We need the bracket that hangs a sprung drive wheel's trailing arm under the chassis of an indoor robot. Take the chassis underside as datum. The arm turns on a 10 mm pin, 21 mm below it and square to the direction of travel. Two M6 threads in the chassis lie 15 mm in front of and behind the pin. The arm's hub is 36 mm wide over its bush flanges and 22 mm across, and swings 8° each way. The pin will be cut to suit your bracket.

The chassis is cut away from 24 mm behind the pin, and a plastic floor lies 35 mm below the datum. At full thrust the pin takes 170 N along the travel and 120 N upright. The wheel stands 64 mm to one side, which adds couples of 11 and 13 N m. Dust and mop water get in. Quantity: 240 a year.

The pin has to be held on both sides of the hub, close to the chassis, so a U of sheet does the job in one piece: 3 mm S235, laser-cut, bent twice and zinc plated against mop water.

The cheeks stand 36.6 mm apart, which leaves the hub 0.6 mm of end play. Over their spacing of about 40 mm, the couples raise the load on one cheek to about 530 N. On 10 × 3 mm of hole that is 18 MPa. The foot is loaded harder: the cheek away from the wheel pulls down with about 270 N, 20 mm from the screws. That makes about 110 MPa across 33 × 3 mm, under half the yield strength.

The cheeks end 11 mm below the pin, at 32 mm, clear of the floor at 35 mm. At 46 mm long, the bracket stops 1 mm short of the cut-out. Two 6.6 mm holes, 30 mm apart, take the screws between the cheeks. The pin holes are reamed in line after bending, since bending alone would not keep them true to each other.

The model, in FreeCAD:

```python
"""Pivot bracket. It hangs under the chassis, and is built upside down."""

import FreeCAD as App
import Part
from FreeCAD import Vector

CLEAR = {2: 2.4, 2.5: 2.9, 3: 3.4, 4: 4.5, 5: 5.5, 6: 6.6, 8: 9}  # ISO 273 clearance holes
CHASSIS_Z = 70
SWING_W = 34
PIVOT_Z = 49
PIVOT_D = 10
BRACKET_T, BRACKET_L, BRACKET_PITCH, BRACKET_GAP, PIVOT_BOSS = 3, 46, 30, SWING_W + 2.6, 11


def bend_size(t):
    """Outer radius of a bend in sheet of that thickness."""
    return 2 * t + 1


def round_bottom(box, z, r):
    """Round the two edges along y at the bottom of a box that stands on z."""
    edges = [e for e in box.Edges
             if abs(e.CenterOfMass.z - z) < 1e-3 and abs(e.CenterOfMass.y) < 1e-3]
    return box.makeFillet(r, edges)


half, axis = BRACKET_GAP / 2 + BRACKET_T, CHASSIS_Z - PIVOT_Z
height = axis + PIVOT_BOSS

# Outside of the bracket, with the top corners of both legs rounded
bracket = Part.makeBox(2 * half, BRACKET_L, height, Vector(-half, -BRACKET_L / 2, 0))
corners = [e for e in bracket.Edges
           if abs(e.CenterOfMass.z - height) < 1e-3 and abs(e.CenterOfMass.x) < 1e-3]
bracket = bracket.makeFillet(16, corners)
bracket = round_bottom(bracket, 0, bend_size(BRACKET_T))

# Room between the legs
gap = Part.makeBox(BRACKET_GAP, BRACKET_L + 2, height,
                   Vector(-BRACKET_GAP / 2, -BRACKET_L / 2 - 1, BRACKET_T))
gap = round_bottom(gap, BRACKET_T, bend_size(BRACKET_T) - BRACKET_T)
bracket = bracket.cut(gap)

# Screw holes to the chassis
for y in (-BRACKET_PITCH / 2, BRACKET_PITCH / 2):
    bracket = bracket.cut(Part.makeCylinder(CLEAR[6] / 2, BRACKET_T + 2, Vector(0, y, -1)))

# Pivot hole through both legs
bracket = bracket.cut(Part.makeCylinder(PIVOT_D / 2, 2 * half + 2, Vector(-half - 1, 0, axis), Vector(1, 0, 0)))

result = bracket.removeSplitter()
Part.show(result)
```
